Design the pad on each end of a drone's two landing skids; we need 400 a year plus spares.

The skid is a 20 mm round aluminium tube with a plain cut end. Measured from that end, the nearest other fitting starts at 135 mm. That fitting reaches 13 mm below the skid's axis and must stay off the ground.

The aircraft weighs up to 55 kg and lands at up to 1.5 m/s, sometimes on one pad first, on concrete, gravel or wet steel. The pad should soften the touchdown and keep the metal from sliding. It wears, so rental staff should be able to change it in the field with no tools and no glue. Rain, mud and air up to 45 °C.

A plain sleeve of dense foam rubber does the whole job: it cushions, grips the ground and holds itself on the tube.

The bore is 18.5 mm on a 20 mm skid. That stretches the rubber by 8%, enough to grip without glue, yet it can be pulled off by hand. The outside is 44 mm, so 12 mm of rubber lies under the tube and the neighbouring fitting starts 9 mm clear of the ground. How far it sinks in a hard landing needs a drop test.

It is 62 mm long, to spread the load on soft ground. Being round, it can be turned when one side has worn. Two grooves, 3 mm deep, run round it, and the outer edges are rounded.

It is pressed from a weighed charge between two mould halves, round a core pin that forms the bore. The grooves' sides slope so that it leaves the mould.

The model, in build123d:

```python
"""Foot."""

from functools import cache
from build123d import *

SKID_D = 20
FOOT_D, FOOT_BORE, FOOT_L, FOOT_GROOVES = 44, SKID_D - 1.5, 62, (20, 42)
SIDE = Plane.XZ


def outline(points):
    """A face through corners (x, y) or (x, y, radius)."""
    with BuildSketch() as sketch:
        area = sum(a[0] * b[1] - a[1] * b[0] for a, b in zip(points, [*points[1:], points[0]]))
        Polygon(*[p[:2] for p in points][::1 if area > 0 else -1], align=None)
        for x, y, radius in (p for p in points if len(p) > 2):
            fillet(sketch.vertices().sort_by_distance((x, y, 0))[0], radius)
    return sketch.sketch


def revolved(points):
    """A turned solid about z from its half section (radius, z)."""
    with BuildPart() as part:
        revolve(SIDE * outline(points), Axis.Z)
    return part.part


@cache
def make_foot():
    """A sleeve of dense foam rubber with two grooves, pushed over the end of a skid; it damps the touchdown.
    z runs along the skid toward its cut end, which lies flush with the sleeve's rounder end at z = FOOT_L."""
    r, bore = FOOT_D / 2, FOOT_BORE / 2
    grooves = [p for z in FOOT_GROOVES for p in ((r, z - 2.2, 0.8), (r - 3, z - 1.5, 0.8), (r - 3, z + 1.5, 0.8), (r, z + 2.2, 0.8))]
    return revolved([(bore, 0), (r, 0.6, 2), *grooves, (r, FOOT_L - 0.6, 4), (bore, FOOT_L)])


result = make_foot()
```
